- Life-support pack that a child clips onto a toy astronaut's back and pulls off again, each with less than 15 N.
- Datum: the flat of his back; heights from his soles.
- Two slots at height 30, each 1.45 mm wide and 2.8 mm high at the inner end, with outer edges 2.7 mm from the middle. The wall there is 3.2 mm thick, with nearly 8 mm clear depth from the datum.
- A belt at height 19.5 to 21.7 stands 0.3 mm proud of the back.
- The pack also stops his thighs at 22° backward. They are 5.4 mm thick, 5 mm each side of the middle, and hinge at height 15.7, 4.5 mm in front of the datum.
- Used indoors, clipped on and off many times.
- 60,000 a year.

Repeated clipping asks for a spring that is bent only a little. The pack has two ABS prongs, 1 mm thick, rooted deep in the shell, so their barbs sit 6.6 mm from the root. To pass the slot each bends 0.45 mm, a strain of 1.5 × 1 × 0.45 / 6.6² = 1.5 %. The 0.35 mm barbs are ramped on both sides, so a pull releases them. The forces are estimated at 7 N on and 9 N off, and need a test.

The shell is 15.2 × 21 mm and 4.4 mm deep, with side walls of 1.1 mm. It hangs from height 34 to 13, and it doesn't stop the thighs at 22°. A shell down to height 11 would meet them, but couldn't hold them. The flat of the back ends at height 31.2, only 1.2 mm above the middle of the prongs, so their 9 N would hold that bottom with 9 × 1.2 / 20.2 = 0.5 N, and a thigh would tip the pack back. So the torso's designer is asked for the stop at 22°: a lip under the back, 13 mm wide to catch both thighs, that reaches down to height 14, is about 1 mm thick there and ends at the datum. Until the torso has it, this need isn't met. At 22° the back of a thigh crosses the datum at height 15.7 − (4.5 − 2.7 / cos 22°) / tan 22° = 11.8, so the pack's bottom stays 1.2 mm above it. A spine down the middle seats on the figure's back and is cut back 0.3 mm over the belt, so the pack doesn't rock.

A slit beside each prong lets a blade of the mould reach down and form the barb. The slits show from behind, but they save two moving cores.

Pulled off, the pack fits whole in the 31.7 mm test cylinder for small parts, so a small child can choke on it. The toy must be sold only for children of three years and over, with the small-parts warning on its box.

The model, in CadQuery:

```python
"""Backpack. Shell with a groove round its waist, open toward the back; z = 0 is its rim and Y = 0 its top."""

import cadquery as cq

DRAFT = 0.7
BELT_Z = 20.6
BELT_H = 2.2
PACK_W, PACK_H, PACK_D, PACK_TOP, PACK_WAIST, PACK_WALL = 15.2, 21, 4.4, 34, 15.5, 1.1  # the bottom stays clear of the thighs at 22 degrees
PRONG_X = 2.3
PRONG_Z = 30
PRONG_T = 1
PRONG_W = 2.6
PRONG_BARB = 0.35
PRONG_TIP = 1.5
PACK_SOCKET = 3.2
BARB_WINDOW = 0.9


def prism(points, plane, width, origin=(0, 0, 0)):
    """An outline drawn out equally to both sides of its plane."""
    return cq.Workplane(plane, origin=origin).polyline(points).close().extrude(width / 2, both=True)


def pad(width, length, z0, z1, at=(0, 0), corner=0, lean=DRAFT):
    """A rectangular block that tapers from z0 toward z1."""
    root = cq.Plane(origin=(*at, z0), xDir=(1, 0, 0), normal=(0, 0, z1 - z0))
    outline = cq.Sketch().rect(width, length)
    if corner:
        outline = outline.vertices().fillet(corner).reset()
    return cq.Workplane(root).placeSketch(outline).extrude(abs(z1 - z0), taper=lean)


def barb_window(side, end=0):
    # A slit beside each prong of the backpack lets the mould form its barb
    return pad(BARB_WINDOW, PRONG_W + 0.3, PACK_D + 1, end, (side * (PRONG_X + (PRONG_T + BARB_WINDOW) / 2 - 0.15), PRONG_Z - PACK_TOP))


lower = PACK_H - PACK_WAIST
pack = (
    pad(PACK_W, PACK_H, 0, PACK_D, (0, -PACK_H / 2), 1.6, 1.5)
    .faces(">Z").edges().fillet(1.2)
    .cut(prism([(-PACK_WAIST, PACK_D - 0.4), (-PACK_WAIST + 0.6, PACK_D + 0.1), (-PACK_WAIST - 0.6, PACK_D + 0.1)], "YZ", 20))
    .cut(pad(PACK_W - 2 * PACK_WALL, PACK_H - 2 * PACK_WALL, 0, PACK_D - 1.5, (0, -PACK_H / 2), 0.6, 1.5))
)

# A spine that seats on the figure's back and on his belt
belt = PACK_TOP - BELT_Z - BELT_H / 2 - 0.3
spine = pad(PACK_WALL, PACK_H - 1.2, PACK_D - 1.4, 0, (0, -PACK_H / 2)).cut(
    pad(2 * PACK_WALL, PACK_H - belt, 0, 0.3, (0, -(PACK_H + belt) / 2))
)
pack = pack.union(spine)

for width, height, y in [(5, 0.9, -3.6), (5, 0.9, -5.2), (4, 2.6, -8.2), (9.4, 1.2, -PACK_WAIST - lower / 2 - 0.6)]:
    pack = pack.union(pad(width, height, PACK_D, PACK_D + 0.35, (0, y), 0.3, 5))

for s in (-1, 1):
    x, y = s * 3.8, -PACK_WAIST + 0.6
    pack = pack.union(cq.Workplane("XY", origin=(x, y, PACK_D - 1)).ellipse(1.5, 3).extrude(1.8))
    pack = pack.cut(cq.Workplane("XY", origin=(x, y, PACK_D + 0.2)).ellipse(0.6, 2).extrude(0.6))
    pack = pack.union(cq.Workplane("XY", origin=(s * 3.7, -10.3, PACK_D)).circle(0.8).extrude(0.35, taper=DRAFT))
    pack = pack.cut(prism([(s * (PACK_W / 2 - 0.3), -PACK_WAIST), (s * (PACK_W / 2 + 0.1), 0.8 - PACK_WAIST), (s * (PACK_W / 2 + 0.1), -0.8 - PACK_WAIST)], "XY", 4 * PACK_D))
    pack = pack.cut(barb_window(s))
    # Two prongs spring apart in the torso's slots; their barbs are ramped both ways, so a hand pulls the pack off
    inner, outer, end, floor = PRONG_X - PRONG_T / 2, PRONG_X + PRONG_T / 2, -PACK_SOCKET, PACK_D - 1.4
    barb = [(outer + PRONG_BARB, end - PRONG_BARB - 0.2), (outer + PRONG_BARB, end - PRONG_BARB - 0.05), (outer, end - 0.05)]
    prong = [(inner - 0.14, floor), (inner + 0.04, end - PRONG_TIP), (outer - 0.25, end - PRONG_TIP), *barb, (outer - 0.08, floor)]
    blade = prism([(s * px, pz) for px, pz in prong], "XZ", 2 * PRONG_W, (0, PRONG_Z - PACK_TOP, 0)).intersect(
        pad(PACK_W, PRONG_W + 0.1, floor, end - PRONG_TIP, (0, PRONG_Z - PACK_TOP))
    )
    pack = pack.union(blade)

result = pack
```
